A small valve is held in an instrument panel by one nut on its barrel; please design that nut. The barrel is stainless with a 3/4-20 UNEF thread, 19.05 mm in diameter. Taking the panel's back face as datum, full thread ends 13.7 mm in front of it. Panels are up to 8 mm thick with a 19.5 mm hole.

The nut only has to hold the valve against a 2 N m hand torque and knocks. The installer takes it off and refits it by hand and spanner, often without looking which way up it is. Panels may be outdoors or washed down. We hold metric hexagon bar and will make 5,000 a year.

Washed-down panels and a stainless barrel call for stainless, so this is 316, turned and parted from 22 mm hexagon bar. Dry stainless on stainless can gall and seize, so we brush the nut's thread with a water-resistant anti-seize paste for stainless steel before it first goes on the barrel, and the valve's instructions tell the installer to renew the paste at every refit. The nut's faces stay dry, to grip the panel.

An 8 mm panel leaves 13.7 - 8 = 5.7 mm of thread. The nut is 3.2 mm thick, which gives two and a half threads. That is enough for a clamp that carries no pressure, and it leaves 2.5 mm to spare.

At 22 mm across flats it overlaps the 19.5 mm hole by 1.25 mm at the flats and by more at the corners. The next job of the shape is to be the same both ways up. Both faces have 30° chamfers starting at 23.5 mm, so no corner digs into the panel's paint. Both ends of the thread are opened to 19.2 mm, so it starts on the barrel from either side.

The model, in build123d:

```python
"""Panel nut. Z = 0 is the nut's own face, which meets the panel's front, not the panel's back face."""

from math import cos, radians, tan
from build123d import *

PANEL_D = 19.05  # 3/4-20 UNEF, coated with anti-seize paste before fitting
SLOPE = tan(radians(30))  # of the hexagon's chamfers and the thread's mouths
BREAK = 0.3  # carries the turned outline past the hexagon's corners
PANEL_AF = 22
PANEL_FACE = 23.5
PANEL_T = 3.2
PANEL_MOUTH = 19.2


def half(*steps):
    """Half section of a round piece, from (diameter, height) corners."""
    return Polygon(*[(d / 2, z) for d, z in steps], align=None)


def hexagon_outline(af, across, z0, z1):
    """The turned outline of a hexagon: 30 degree chamfers from diameter af out to diameter across."""
    drop = (across - af) / 2 * SLOPE
    return [(af, z0), (across, z0 + drop), (across, z1 - drop), (af, z1)]


def corners(af):
    return af / cos(radians(30))


sink = (PANEL_MOUTH - PANEL_D) / 2 * SLOPE
with BuildPart() as nut:
    with BuildSketch():
        RegularPolygon(PANEL_AF / 2, 6, major_radius=False)
    extrude(amount=PANEL_T)
    with BuildSketch(Plane.XZ):
        half((PANEL_MOUTH, 0), *hexagon_outline(PANEL_FACE, corners(PANEL_AF) + BREAK, 0, PANEL_T),
             (PANEL_MOUTH, PANEL_T), (PANEL_D, PANEL_T - sink), (PANEL_D, sink))
    revolve(axis=Axis.Z, mode=Mode.INTERSECT)

result = nut.part
```
